The bumper rail of a delivery robot is braced by a slanted rod near each end. This part joins rod and rail. Datum: the axis of the screw that holds the rod's eye.

- Rail: steel, 30 mm high, its rear face 12 mm ahead of the axis and turned about 7 degrees there.
- Rod: comes from behind, 35 degrees inwards. Its flat eye, 5 mm thick, lies on top of this part and takes an M5 x 10 screw from above.
- Load: the robot may push with 870 N against a post at the rail's end. The rod meets the rail 106 mm outside the arm and 130 mm short of the post. The arm is welded to the rail and can hold it from turning, so that is up to 2.5 kN across the rail (870 N x (1 + 1.5 x 130 / 106)), or 3.0 kN along the rod.
- Outdoors, with road salt. Two per robot, 120 a year.

The force has to cross only 12 mm from screw to rail, so a small flat plate will do. It is laser-cut from 5 mm S355, which welds well, and its front edge is cut to the rail's curve so that the weld has no gap to fill.

The rod pushes at a slant: 1.7 kN sideways at 12 mm makes 21 N m. On a root about 19 mm wide that is 69 MPa, plus 26 MPa of direct push. The eye's middle lies 5 mm above the plate's, which adds up to 156 MPa (2.5 kN x 5 mm over 80 mm3). Together that is 251 MPa, 16 MPa above the 235 MPa yield of S235. So the plate is of S355, which yields at 355 MPa, 1.4 times that stress, and can be welded to the rail just the same.

A 10 mm screw through a 5 mm eye is too short for a nut, so the plate itself is threaded. Its 5 mm give an M5 six turns. The thread is cut after welding, so heat and spatter can't spoil it, and the zinc follows that.

Behind the hole the plate narrows to 16 mm and ends 7 mm from the axis, with rounded corners.

The part in build123d (millimetres):

```python
"""Bumper lug."""

from build123d import *

CREASE_X = 265
CREASE_BACK = 14
BUMPER_Y = -597
BUMPER_DEEP = 25
RAIL = (10, 30)
BUMPER_ARC, BUMPER_KNEE_R, BUMPER_KNEE, BUMPER_END = 5, 400, 11, 72
ROD_FRONT = (234, -539)
LUG_T = 5  # S355, as S235 would yield at the root
UP = (0, 0, 1)


def outline(points, mode=Mode.ADD):
    """In the open BuildSketch: a polygon through (x, y) or (x, y, corner radius)."""
    if sum(a[0] * b[1] - b[0] * a[1] for a, b in zip(points, points[1:] + points[:1])) < 0:
        points = points[::-1]
    face = Face(Wire.make_polygon([p[:2] for p in points]))
    for x, y, radius in (p for p in points if len(p) > 2 and p[2]):
        face = face.fillet_2d(radius, [face.vertices().sort_by_distance((x, y, 0))[0]])
    add(face, mode=mode)


def holes(spots, d):
    """In the open BuildSketch: round holes."""
    with Locations(*spots):
        Circle(d / 2, mode=Mode.SUBTRACT)


FRONT_R = (CREASE_X**2 + CREASE_BACK**2) / (2 * CREASE_BACK)
RAIL_Y = BUMPER_Y + BUMPER_DEEP + RAIL[0] / 2


def bumper_path(end):
    """The rail's middle line, from its left end to its right; its middle is the origin."""
    with BuildLine() as path:
        arc = CenterArc((0, FRONT_R), FRONT_R, -90 - BUMPER_ARC, 2 * BUMPER_ARC)
        for side, tip in ((-1, 0), (1, 1)):
            knee = JernArc(arc @ tip, (arc % tip) * side, BUMPER_KNEE_R, side * BUMPER_KNEE)
            Line(knee @ 1, knee @ 1 + (knee % 1) * end)
    return path.wire()


def across_path(path):
    way = path % 0
    return Plane(path @ 0, Vector(UP).cross(way if way.X > 0 else -way), way if way.X > 0 else -way)


def make_bumper_rail():
    path = bumper_path(BUMPER_END)
    with BuildPart() as rail:
        with BuildSketch(across_path(path)):
            Rectangle(*RAIL)
        sweep(path=path)
    return rail.part


def behind_rail(points, origin):
    """In the open BuildSketch: a plate's outline, cut to the back of the rail."""
    outline(points)
    with Locations((-origin[0], RAIL_Y - origin[1])):
        add(make_bumper_rail().faces().sort_by(Axis.Z)[-1].moved(Pos(0, 0, -RAIL[1] / 2)), mode=Mode.SUBTRACT)


front = RAIL_Y + ROD_FRONT[0] ** 2 / (2 * FRONT_R) - ROD_FRONT[1]
with BuildPart() as lug:
    with BuildSketch():
        behind_rail([(-10, front - 1.7), (10, front + 1.7), (8, 7, 6), (-8, 7, 6)], ROD_FRONT)
        holes([(0, 0)], 5)
    extrude(amount=LUG_T / 2, both=True)

result = lug.part
```
